Two copper bars on the back of a mobile robot meet a charging dock. This part holds them apart from each other and from the steel door behind.
- Datum: the door's centre.
- Bars: 160 × 22 with corners rounded to 5, centred at heights ±18, at up to 55 V.
- Each bar is clamped at x = ±55 through metal sleeves, 10 mm outside and 6 long. The sleeves take the clamping force; this part must not.
- The door has a window of 150 × 62 behind the bars and M4 fixing holes at (±92, ±34).
- Across the front, at least 8 mm between live metal and any other metal.
- The dock presses with 100 N, many times a day; floors are damp at times.
- Yearly need: 120.

Acetal insulates, takes up hardly any water and cuts cleanly by laser, so the part is a flat plate with eight holes and no tooling.

The thickness is 5.8 mm, +0/−0.1, planed from the sheet; 6 mm, the same as the sleeves, would be too much. Acetal sheet sold as 6 mm usually runs some tenths over, so bar and washer would grip the plastic before the sleeve, and it would creep and loosen a contact. At 5.8 even a sleeve 0.1 short stands 0.1 proud, and bar, sleeve and washer clamp metal on metal. With sleeves of full length the bars have 0.2 to 0.3 of play on the plate, which the dock's push takes up. The sleeve holes are 10.5 for a 10 mm sleeve. Across the door's window the dock's push bends the plate by only 100 × 62/4 = 1,550 N mm, or 1.9 MPa over 150 mm of width with the plate at its thinnest, 5.7.

The outline is 204 × 90. It leaves 22 mm of plastic beyond the bars' ends and 16 above and below. The bars stand 14 mm apart, and the door fixings' heads stay nearly 11 mm from their corners.

CAD program (CadQuery, mm):

```python
"""Pad insulator."""

import cadquery as cq

CLEAR = {2.5: 2.9, 3: 3.4, 4: 4.5, 5: 5.5, 6: 6.6, 8: 9, 10: 11, 12: 13.5}
INSULATOR = dict(size=(204, 90), t=5.8, screws=[(x, z) for x in (-92, 92) for z in (-34, 34)])  # t +0/-0.1, planed, so that the sleeves of 6 stand proud
PAD = dict(z=(-18, 18), screws=(-55, 55), sleeve_hole=10.5)

PAD_SCREWS = [(x, z) for z in PAD["z"] for x in PAD["screws"]]

plate = (
    cq.Workplane("XY")
    .box(*INSULATOR["size"], INSULATOR["t"], centered=(True, True, False))
    .edges("|Z")
    .fillet(6)
    .faces(">Z")
    .workplane(origin=(0, 0, INSULATOR["t"]))
    .pushPoints(INSULATOR["screws"])
    .hole(CLEAR[4])
    .faces(">Z")
    .workplane(origin=(0, 0, INSULATOR["t"]))
    .pushPoints(PAD_SCREWS)
    .hole(PAD["sleeve_hole"])
)

result = plate
```
